- Stiffens the free edge of a tall machine door and carries its handle and magnets. The door is 3 mm sheet over a 3 mm pane, 1524 mm high.
- Datums: the door's mid-height, its free edge and the pane's rear face.
- Room behind the pane: 4 to 37 mm from the free edge, 1512 mm high, centred.
- Handle, in front: two M6 threads 14 mm deep, at +230 and -230 mm, 17 mm from the edge.
- Magnets, behind, on the same line: 7.9 mm thick, with M4 studs 6 mm long. They meet a steel strike 27 mm behind the pane.
- A front door has one magnet, at mid-height. An end door has one at -722 and one at +744 mm. One part should serve both.
- Opening takes up to 50 N at the handle.
- Indoors; six a machine, 240 a year.

The strike lies 27 mm behind the pane and a magnet takes 7.9 mm, which leaves 19.1 mm. A standard 19.05 mm square tube fills that without packing. With its 3.175 mm wall it keeps about 80% of a solid bar's stiffness at 56% of the weight.

I saw it from 6063 tube, drill and tap it in a jig, and anodise it black. It is 1508 mm long, so 2 mm stays free at each end.

The handle's screws come from behind. Holes of 11 mm in the rear wall let their 10.5 mm heads through to the front wall. Of the tube they clamp only that wall, so tightening can't crush it.

The rear wall has M4 threads at -722, 0 and +744 mm, so the same stile fits front and end doors. The wall gives a magnet's stud four turns of thread, enough for 30 N. Two M4 screws at ±700 mm, threaded through both walls, hold the tube to the door.

The model, in OpenSCAD:

```openscad
// Lock stile. x = 0 is its middle line, 17 mm in from the door's free edge;
// y runs up from the door's mid-height, and z forward from the pane's rear face.

$fn = 96;

CLEAR_M6 = 6.6;
STILE = 19.05;
STILE_WALL = 3.175;
STILE_LONG = 1508;
STILE_PASS = 11;
HANDLE_HOLES = [-230, 230];
STILE_SCREWS = [-700, 700];
MAGNET_V = 744;
SWITCH_V = 722;
eps = 0.01;

// Cutters along z from z0 to z1, at each place along the stile.
module bores(d, z0, z1, places) {
    for (v = places)
        translate([0, v, z0 - eps])
            cylinder(d = d, h = z1 - z0 + 2 * eps);
}

module tube() {
    translate([0, 0, -STILE / 2])
        rotate([90, 0, 0])
            linear_extrude(STILE_LONG, center = true)
                difference() {
                    square(STILE, center = true);
                    square(STILE - 2 * STILE_WALL, center = true);
                }
}

difference() {
    tube();
    bores(4, -STILE, 0, STILE_SCREWS);
    bores(CLEAR_M6, -STILE, 0, HANDLE_HOLES);
    bores(STILE_PASS, -STILE, -STILE / 2, HANDLE_HOLES);  // the screws' heads bear on the front wall
    bores(4, -STILE, -STILE / 2, [-SWITCH_V, 0, MAGNET_V]);
}
```
